A wardrobe's front plinth needs something to hold it to the floor board above, out of sight. Datum: centre line, plinth's back face, underside of the floor board.

- The plinth has four holes for 8 mm dowels at x ±120 and ±360, 9 mm below the floor board. 20 mm of each dowel is left for this piece.
- The floor board has pilots for 4 mm screws at x 0, ±190 and ±380, 14 mm behind the plinth. The screws are 30 mm long, come from below and may enter the board by 13 mm at most.
- The neck of a round foot stands at each end, with 838 mm between the two.
- It sees knocks on the plinth, but no weight of clothes.
- 2,000 a year, for heated bedrooms.

This is a plain planed pine strip, 800 by 45 by 18 mm, bored in a jig and varnished.

The length leaves 19 mm to each foot's neck, so the feet can be fitted afterwards. The thickness follows from the screws: 30 mm less 18 mm puts 12 mm of thread into the floor board. It also puts the dowels, 9 mm down, in the middle of the strip's edge.

The dowel holes are 8.1 mm wide and 21 mm deep, with room for glue. The five screw holes are 4.5 mm, right through. The closest pair, at x 360 and 380, still has over 13 mm of wood between the holes. The 45 mm width gives the strip a broad seat under the floor board, so a knock on the plinth does not twist it off.

The part in FreeCAD (millimetres):

```python
"""Plinth batten. Dowelled to the front plinth in the factory, and screwed under the floor. Origin: middle of the front edge."""

import FreeCAD as App
import Part
from FreeCAD import Vector

BATTEN_L, BATTEN_W, BATTEN_T = 800, 45, 18  # behind the front plinth, between the feet
CASE_SCREW = 4
CLEAR = 0.5  # added to a screw for its through hole
DOWEL_D, DOWEL_L, DOWEL_IN = 8, 30, 10  # DOWEL_IN goes into a board's face, the rest into an edge
GLUE_ROOM = 0.1  # on a dowel's hole
EDGE_HOLE = (DOWEL_D + GLUE_ROOM, DOWEL_L - DOWEL_IN + 1)
BATTEN_DOWEL_X = (-360, -120, 120, 360)
BATTEN_SCREWS = [(x, 14) for x in range(-380, 381, 190)]  # up into the floor

batten = Part.makeBox(BATTEN_L, BATTEN_W, BATTEN_T, Vector(-BATTEN_L / 2, 0, -BATTEN_T / 2))

hole_d, hole_depth = EDGE_HOLE
holes = [
    Part.makeCylinder(hole_d / 2, hole_depth, Vector(x, 0, 0), Vector(0, 1, 0))
    for x in BATTEN_DOWEL_X
]
holes += [
    Part.makeCylinder((CASE_SCREW + CLEAR) / 2, BATTEN_T + 2, Vector(x, y, -BATTEN_T / 2 - 1))
    for x, y in BATTEN_SCREWS
]

result = batten.cut(holes)
Part.show(result)
```
